End stop for a syringe pump's carriage, mounted on a flange bearing. Distances are forward from the front of the bearing's ears, and from the screw's axis.
- The lower ear has an M4 hole 18.5 mm below the axis. The bearing's boss is 4.5 mm high, 26 mm across at its foot and 24 at its rim, with a 20 mm mouth.
- A collar 12 mm across turns in the middle and reaches 8.5 mm forward; its set screws stand out to 7 mm from the axis.
- The carriage's flat rear face must stop at 12.5 mm. Screw heads 3 mm high stand on it, 8 mm above and below the axis, and nuts, 4.6 mm high with their screws' ends, at ±12.9 sideways, 3.6 above and 10.6 below. Bushing shells 12 mm across stand out 4.5 mm at ±20, 3.5 below.
- The motor stalls here with up to 200 N, at 2 mm/s. The carriage must not tip sideways.
- 300 a year.

The free spots on the carriage are small: left and right of the screw, between the upper and lower nuts. Two pads fit there, from 0.5 to 6.5 mm below the axis. With one on each side, a stall doesn't twist the carriage sideways. They share about 50 mm², so 200 N is some 4 MPa, easy for PA12.

A half ring, 25 mm outside and 17 inside, joins the pads and clears the collar's turning set screws by 1.5 mm. It rests on the boss's rim, so the force goes straight into the bearing's housing and not through the stop's own M4 screw.

A foot 14 mm wide and 8 thick reaches down to the ear, with a 4.5 mm hole for its M4 screw. A round recess with 0.3 mm of play fits over the boss and keeps the stop from turning. This shape, at 300 a year, suits powder printing, with no tooling.

The model, in CadQuery:

```python
"""Rear stop. The lead screw runs along z; the foot stands on z = 0, on the housing's lower ear."""

import cadquery as cq

LEAD_IN = 0.4
M4_CLEAR = 4.5
CAP_HEAD_H = 3
KFL_L = 48
KFL_W = 27
KFL_HOLES = 37
KFL_FLANGE = 4
KFL_H = 8.5
KFL_COLLAR_H = 12.5
KFL_LIP = 0.5
STOP_D, STOP_BORE, STOP_DROP, STOP_PAD_L, STOP_CLEAR = 25, 17, 0.5, 6, 1
STOP_FOOT_W = 14
STOP_FOOT_T = 8
STOP_FOOT_R = 4
STOP_PLAY = 0.3
STOP_Y = KFL_COLLAR_H + STOP_CLEAR + CAP_HEAD_H

boss = KFL_H - KFL_FLANGE
height = STOP_Y - KFL_FLANGE

foot = (
    cq.Workplane("XY")
    .box(STOP_FOOT_W, KFL_L / 2, STOP_FOOT_T, centered=(True, False, False))
    .translate((0, -KFL_L / 2, 0))
    .faces("<Y")
    .edges("|Z")
    .fillet(STOP_FOOT_R)
)
pad = (
    cq.Workplane("XY")
    .circle(STOP_D / 2)
    .extrude(height)
    .intersect(
        cq.Workplane("XY")
        .center(0, -STOP_DROP - STOP_PAD_L / 2)
        .rect(STOP_D, STOP_PAD_L)
        .extrude(height)
    )
)
stop = (
    cq.Workplane("XY")
    .circle(STOP_D / 2)
    .extrude(STOP_FOOT_T)
    .union(foot)
    .union(pad)
    .cut(cq.Workplane("XY").circle(STOP_BORE / 2).extrude(height))
    .cut(
        cq.Workplane("XY")
        .center(0, STOP_D / 2 - STOP_DROP)
        .rect(2 * STOP_D, STOP_D)
        .extrude(height)
    )
    # KFL08: the boss locates it, and its rim takes the load
    .cut(cq.Workplane("XY").circle(KFL_W / 2 - KFL_LIP + STOP_PLAY).extrude(boss))
    .copyWorkplane(cq.Workplane("XY", origin=(0, 0, STOP_FOOT_T)))
    .pushPoints([(0, -KFL_HOLES / 2)])
    .cskHole(M4_CLEAR, M4_CLEAR + 2 * LEAD_IN, 90)
)

result = stop
```
